Part of an instrument's warm exhaust leaves through a low, wide slot at the rear, under a steel deck. Notebooks and plate films lie about on the bench and mustn't slide in. In mm: x from the middle, y forward from the rear face, z up from the bench.

- Slot: from the rear panel's sill at z 180 to the deck's underside at z 193. Divide it between x −75 and 105, so that nothing wider than 30 gets through.
- Rear panel: inner face at y 3.
- Deck: 1.5 thick, with 3.4 mm holes at x ±60, y 29, reached from above.
- A lever's grip swings through the space at x below −90. Keep out of it.
- Most of the slot's height must stay open for air at up to 45 °C.
- Flammability V-0.
- Make 3,000 a year.

Only wide, flat things have to be kept out, so a few upright vanes are enough. I put seven at 30 mm pitch. Each is 1.6 mm thick at the root, which leaves gaps of about 28.4 mm.

One bar under the deck carries them all. It is 2 mm thick, so 11 of the slot's 13 mm stay open below it. The vanes hang down to z 177, or 3 mm below the sill, so a sheet pushed in level over the sill can't pass under them. They run from y 6 to y 35, edge-on to the air, and clear the rear panel by 3 mm. The bar ends at x −78, outside the grip's space.

Two bosses, 9 mm long and cored at 2.4 mm, take thread-forming screws through the deck from above.

I mould it in one piece from PC-ABS V0, which saves fitting seven separate vanes. Vanes and bosses all point down and taper slightly, so a simple two-part mould without slides releases them.

CAD program (CadQuery, mm):

```python
"""Exhaust grille."""

from math import radians, tan
import cadquery as cq


def both(*points):
    """The points and their mirror images across the product's middle."""
    return [(side * p[0], *p[1:]) for p in points for side in (1, -1)]


T = 1.5
DECK = 194.5
VANES, GRILLE_SCREWS = range(-75, 106, 30), both((60, 29))

top, y = DECK - T, GRILLE_SCREWS[0][1]
under = cq.Plane(origin=(0, 0, top), xDir=(1, 0, 0), normal=(0, 0, -1))


def peg(points, d, length, draft):
    cone = cq.Solid.makeCone(d / 2, d / 2 - length * tan(radians(draft)), length)
    return (
        cq.Workplane(under)
        .pushPoints([(px, -py) for px, py in points])
        .eachpoint(lambda loc: cone.moved(loc), useLocalCoordinates=True)
    )


bar = cq.Workplane("XY", origin=(VANES[0] - 3, y - 6, top - 2)).box(
    VANES[-1] - VANES[0] + 6, 12, 2, centered=False
)
vanes = (
    cq.Workplane(under)
    .pushPoints([(x, -y + 8.5) for x in VANES])
    .rect(1.6, 29)
    .extrude(16, taper=0.75)
)

result = (
    bar.union(vanes)
    .union(peg(GRILLE_SCREWS, 6.5, 9, 1))
    .cut(peg(GRILLE_SCREWS, 2.4, 9, 0.5))
)
```
